This is the front half of the housing of one 200 A switch pole; it meets the rear half on the plane of the rotor axis, from whose middle x runs along the axis, y across it and z to the front. Between the halves lie the rotor's journals of 22, two screws at x = -12.4, y = ±20, and two copper contacts 3 thick, with shoulders 25 wide ending at y = ±44 and tabs 20 wide that leave through the ends; in front are an arc chute 18 wide at x = 6, y = 18 to 35.5, up to z = 28.5 as far as y = 32 and up to 25.9 beyond, a clear window with a flange of 29 x 37 at z = 30.5, a removable cap, and M4 tie rods along x at y = ±38.5, z = 30.1. Poles stand 35 apart with 12.5 creepage between them, two neighbours form a groove 5 wide and 2.5 deep at each end for a phase barrier, arc gas must leave at the ends, a cable may pull a tab with 351 N, and 80,000 are made a year.

Parting the housing on the rotor axis lets rotor, contacts and chute be laid in from one side. At 80,000 a year the half is injection moulded, in flame-retardant PA6-GF30 because arcs burn inside it.

Each half holds 1.5 of the contact's thickness. The shoulders bear on the end wall over 2.45 beside the tab, so a cable pull gives 351 / 2 / (2 x 2.45 x 1.5) = 24 MPa. The journals run in a bore of 22.25.

Contacts of neighbouring poles are only 10 apart. A rebate 2.6 deep along the seam therefore takes lips from the rear half, which lengthen the creepage path.

The roof's opening of 23 x 31 leaves the window a rim of 3. Both ends step down to z = 28, since the tie rods reach down to 28.1. On these steps stand the cap's hooks, one 2 thick and rigid, one 1 thick and springy. A slit 1.5 wide in each end wall lets gas out.

CAD program (build123d, mm):

```python
"""Window shell."""

from math import radians, tan
from build123d import *

DRAFT = 0.5
SLOPE = tan(radians(DRAFT))
WALL, RIB = 2, 1.2
CORNER_R = 0.8
ROOT_R = 0.5
PLAY = 0.1
SNUG = 0.05
SCREW_PILOT = 2.4
PITCH = 35
HALF_D = 46
SHELL_H = 30.5
CAP_TOP = 37
STEP_H, STEP_Y = 28, 36  # where the outer shells step down under the tie rods
LIP_T = 1
LIP_H = 1.5
POLE_LIP_FROM, POLE_LIP_H, POLE_LIP_END_T = 26.5, 2.5, 0.85
TAB_RIB_X, TAB_RIB_W, TAB_RIB_OUT, TAB_RIB_H = 12.5, 1.6, 2.5, 10
VENT_SLIT = (1.5, (18, 25.5))
BARRIER = 2.5
BARRIER_CATCH = (5, 1.2, 5.5)  # wide, deep, high
HOOK_W, HOOK_Y, HOOK_TOP = 5, HALF_D - WALL - PLAY - SNUG, CAP_TOP - WALL - PLAY
HOOKS = {-1: (30.5, 2, 0.9, 1, 1.5), 1: (33.3, 1, 0.5, 0.4, 0.8)}  # the rigid and the springy end: catch, thickness, barb, land, tip
WINDOW_OPENING = (23, 31)
SHELL_SCREW = (-12.4, 20)
SHELL_SCREW_GRIP = 10
SCREW_TUBE, SCREW_WELL, SCREW_SPIGOT = 8.5, 6.3, 5.4
TAB_W = 20
TAB_T = 3
TAB_END = 73
KNIFE_X = 6
KNIFE_Y = (20, 35)
BAR_W, BAR_Y, BAR_HEEL = 25, (27, HALF_D - WALL - SNUG), 3.5
BAR_BEND_R, BAR_RELIEF = 2.5, 2.5
JOURNAL = 22
JOURNAL_PLAY = 0.25
CHUTE_Y = (18, 35.5)
CHUTE_W = 18
CHUTE_PLAY = 0.3
CUT = Mode.SUBTRACT


def both(half):
    return (-half, half)


def about(middle, size):
    return (middle - size / 2, middle + size / 2)


def wider(span, margin):
    return (min(span) - margin, max(span) + margin)


def square_to(axis, at=0):
    """The sketch plane across an axis; its coordinates are (y, z), (x, z) or (x, y)."""
    return {"x": Plane.YZ.offset(at), "y": Plane.XZ.offset(-at), "z": Plane.XY.offset(at)}[axis]


def patch(u, v, mode=Mode.ADD):
    """Draws a rectangle over two spans."""
    with Locations((sum(u) / 2, sum(v) / 2)):
        Rectangle(abs(u[1] - u[0]), abs(v[1] - v[0]), mode=mode)


def corners(sketch):
    """The corners that point out of a sketch; in a pocket, they are the inside corners of the piece."""
    found = []
    for face in sketch.faces():
        edges = face.outer_wire().order_edges()
        found += [edge @ 0 for before, edge in zip([edges[-1], *edges], edges)
                  if (before % 1).get_angle(edge % 0) > 1 and face.is_inside(edge @ 0 + (edge % 0 - before % 1).normalized() * SNUG)]
    return [vertex for vertex in sketch.vertices() if Vector(vertex) in found]


def pad(sketch, axis, span, mode=Mode.ADD, taper=0, radius=0):
    """An extruded sketch."""
    length, solids = span[1] - span[0], []
    for face in sketch.faces():
        with BuildPart(mode=Mode.PRIVATE) as feature:
            extrude(face, abs(length), dir=(0, 0, 1))
            if taper:
                draft(feature.faces().filter_by(Plane.XY, reverse=True), Plane.XY, taper)
            if radius:
                fillet(feature.edges().group_by(Axis.Z)[-1], radius)
            if (length < 0) != (axis == "y"):
                mirror(about=Plane.XY, mode=Mode.REPLACE)
        solids.append(square_to(axis, span[0]) * feature.part)
    add(solids, mode=mode)


def block(x, y, z, mode=Mode.ADD, pull=None, taper=DRAFT):
    """An extruded rectangle over three spans; it is drafted if a pull is named, and a negative taper widens it."""
    spans = {"x": x, "y": y, "z": z}
    span = spans.pop(pull or "z")
    flare = abs(span[1] - span[0]) * tan(radians(max(-taper, 0)))
    with BuildSketch(mode=Mode.PRIVATE) as section:
        patch(*[wider(side, flare) for side in spans.values()])
    pad(section.sketch, pull or "z", span[::-1] if flare else span, mode, abs(taper) if pull else 0)


def hollow(x, y, z, pull, radius=CORNER_R, taper=DRAFT):
    """A rectangular pocket with all its inside corners rounded."""
    with BuildPart(mode=Mode.PRIVATE) as core:
        block(x, y, z, pull=pull, taper=taper)
        mouth = square_to(pull, {"x": x, "y": y, "z": z}[pull][0])
        fillet([edge for edge in core.edges() if not mouth.contains(edge.center())], radius)
    add(core.part, mode=CUT)


def turned(profile, axis, at=(0, 0), mode=Mode.ADD):
    """A revolved half section, given as (diameter, place along the axis)."""
    with BuildPart(mode=Mode.PRIVATE) as feature:
        with BuildSketch(Plane.XZ):
            Polygon((0, profile[0][1]), *[(d / 2, place) for d, place in profile], (0, profile[-1][1]), align=None)
        revolve(axis=Axis.Z)
    add(Plane(square_to(axis).from_local_coords(at), z_dir=[int(name == axis) for name in "xyz"]) * feature.part, mode=mode)


def barrel(d, axis, span, at=(0, 0), mode=Mode.ADD, taper=0):
    """A round boss or hole."""
    turned([(d, span[0]), (d - 2 * abs(span[1] - span[0]) * tan(radians(taper)), span[1])], axis, at, mode)


def shell_body(width, stepped):
    """Half a housing, parted on z = 0. The outer halves step down at their ends, under the caps and tie rods."""
    block(both(width / 2), both(HALF_D), (0, SHELL_H), pull="z")
    if stepped:
        with PolarLocations(0, 2):
            hollow(both(width), (STEP_Y - SHELL_H * SLOPE, HALF_D + WALL), (SHELL_H, STEP_H), "z", ROOT_R)


def pole_lips(play=0):
    """They follow the seam past the contacts' shoulders into the end walls, for a creepage of 12.5 mm between phases."""
    side, end = PITCH / 2 - WALL, HALF_D - WALL
    x, y = side - BARRIER + CHUTE_PLAY, end - BARRIER
    with BuildSketch(mode=Mode.PRIVATE) as lips:
        patch((side - play, side + LIP_T + play), (POLE_LIP_FROM - play, y))
        patch((x - play, side + LIP_T + play), (y - WALL if play else y, y + LIP_T + play))  # the rebate takes the chamber's round corner with it
        patch((x - play, x + POLE_LIP_END_T + play / 2), (y, end + LIP_T + play))
        mirror(about=Plane.XZ)
        mirror(about=Plane.YZ)
    return lips.sketch


def screw_places():
    return Locations(*[(SHELL_SCREW[0], y) for y in both(SHELL_SCREW[1])])


def pole_chamber():
    """The room in a pole at the parting: ribs hold the chutes and seat the fixed contacts, and two tubes take the screws."""
    left, right = about(KNIFE_X, CHUTE_W + 2 * CHUTE_PLAY)
    near, far = wider(CHUTE_Y, CHUTE_PLAY)
    with BuildSketch(mode=Mode.PRIVATE) as chamber:
        patch(both(PITCH / 2 - WALL), (0, HALF_D - BARRIER - WALL))
        patch(both(PITCH / 2 - BARRIER - WALL + CHUTE_PLAY), (0, HALF_D - WALL))
        patch((left - RIB, left), (near, far), CUT)
        patch((SHELL_SCREW[0], left + RIB), (near - RIB, near), CUT)
        patch((right - CHUTE_PLAY - RIB, PITCH / 2), (near - RIB, near), CUT)
        for span in ((left - RIB, left + RIB), (KNIFE_X, PITCH / 2)):
            patch(span, (far, far + WALL), CUT)
        patch(about((BAR_HEEL - BAR_W) / 2, WALL), (SHELL_SCREW[1], BAR_Y[0] + WALL), CUT)
        with Locations(SHELL_SCREW):
            Circle(SCREW_TUBE / 2, mode=CUT)
        mirror(about=Plane.XZ)
        fillet(corners(chamber), CORNER_R)
    return chamber.sketch


def pole_shell(stepped, screw_floor, screw_hole):
    """What both shells of a pole share."""
    with BuildPart(mode=Mode.PRIVATE) as chamber:
        pad(pole_chamber(), "z", (0, SHELL_H - WALL), taper=DRAFT, radius=ROOT_R)
        if stepped:
            with PolarLocations(0, 2):
                block(both(PITCH), (STEP_Y - WALL - SHELL_H * SLOPE, HALF_D), (SHELL_H, STEP_H - WALL), CUT, "z")
    with BuildPart(mode=Mode.PRIVATE) as tab_rib:
        block(both(TAB_RIB_W / 2), (HALF_D - WALL / 2, HALF_D + TAB_RIB_OUT), (0, TAB_RIB_H), pull="z")
        fillet(tab_rib.edges().filter_by(Axis.Y).group_by(Axis.Z)[-1], ROOT_R)
    with BuildSketch(mode=Mode.PRIVATE) as contact_seat:
        Polygon(*bar_outline(), align=None)
        offset(amount=SNUG, kind=Kind.INTERSECTION)
        mirror(about=Plane.XZ)
    shell_body(PITCH, stepped)
    add(chamber.part, mode=CUT)
    with PolarLocations(0, 2):
        with GridLocations(2 * TAB_RIB_X, 0, 2, 1):
            add(tab_rib.part)
    pad(contact_seat.sketch, "z", (0, TAB_T / 2), CUT)
    with screw_places():
        barrel(SCREW_WELL, "z", (SHELL_H, screw_floor), mode=CUT, taper=DRAFT)
        barrel(screw_hole, "z", (0, screw_floor), mode=CUT, taper=DRAFT)
    barrel(JOURNAL + JOURNAL_PLAY, "x", both(PITCH / 2), mode=CUT)


def barrier_groove(width, depth, z):
    """A rebate on each upright edge; two poles side by side form the groove for a phase barrier."""
    with GridLocations(PITCH, 2 * HALF_D, 2, 2):
        block(both(width), both(depth), z, CUT, "z", -DRAFT)


def barrier_seat(top):
    width, depth, height = BARRIER_CATCH
    barrier_groove(BARRIER, BARRIER, (0, top))
    barrier_groove(width, depth, (top - height, top))


def cap_hook(catch, thickness, barb, land, tip):
    """The section of a hook that stands on a shell's step at +y."""
    back = HOOK_Y - thickness
    with BuildSketch(mode=Mode.PRIVATE) as hook:
        Polygon((back, STEP_H), (HOOK_Y, STEP_H), (HOOK_Y, catch), (HOOK_Y + barb, catch), (HOOK_Y + barb, catch + land),
                (back + PLAY + tip, HOOK_TOP), (back + PLAY, HOOK_TOP), align=None)
        patch(wider((back, HOOK_Y), RIB), (STEP_H - RIB, STEP_H))
        fillet(hook.vertices().sort_by_distance((back, STEP_H))[0], ROOT_R)
    return hook.sketch


def bar_outline():
    """The flat part of a fixed contact. Both its shoulders lie between the shell's end wall and a rib, 22 apart, so that a spanner on the tab cannot turn it."""
    (heel, shoulder), half, bend, relief = BAR_Y, BAR_W / 2, KNIFE_X - TAB_T / 2 - BAR_BEND_R, KNIFE_Y[1] + BAR_RELIEF
    return [(-half, heel), (BAR_HEEL - half, heel), (BAR_HEEL - half + heel - KNIFE_Y[0], KNIFE_Y[0]), (bend, KNIFE_Y[0]), (bend, relief), (half, relief), (half, shoulder),
            (TAB_W / 2, shoulder), (TAB_W / 2, TAB_END), (-TAB_W / 2, TAB_END), (-TAB_W / 2, shoulder), (-half, shoulder)]


with BuildPart() as shell:
    pole_shell(True, SHELL_SCREW_GRIP, SCREW_PILOT)
    pad(pole_lips(PLAY), "z", (0, POLE_LIP_H + PLAY), CUT, DRAFT)
    with screw_places():
        barrel(SCREW_SPIGOT + PLAY, "z", (0, LIP_H + PLAY), mode=CUT)
    barrier_seat(STEP_H)
    with BuildSketch(Plane.XY.offset(SHELL_H)):
        RectangleRounded(*WINDOW_OPENING, CORNER_R)
    extrude(amount=-WALL - ROOT_R, mode=CUT)
    with PolarLocations(0, 2):
        block(both(VENT_SLIT[0] / 2), (HALF_D - 2 * WALL, HALF_D), VENT_SLIT[1], CUT)
    for end, sizes in HOOKS.items():
        with Locations(Rot(0, 0, 180 * (end < 0))):
            pad(cap_hook(*sizes), "x", both(HOOK_W / 2))

result = shell.part
```
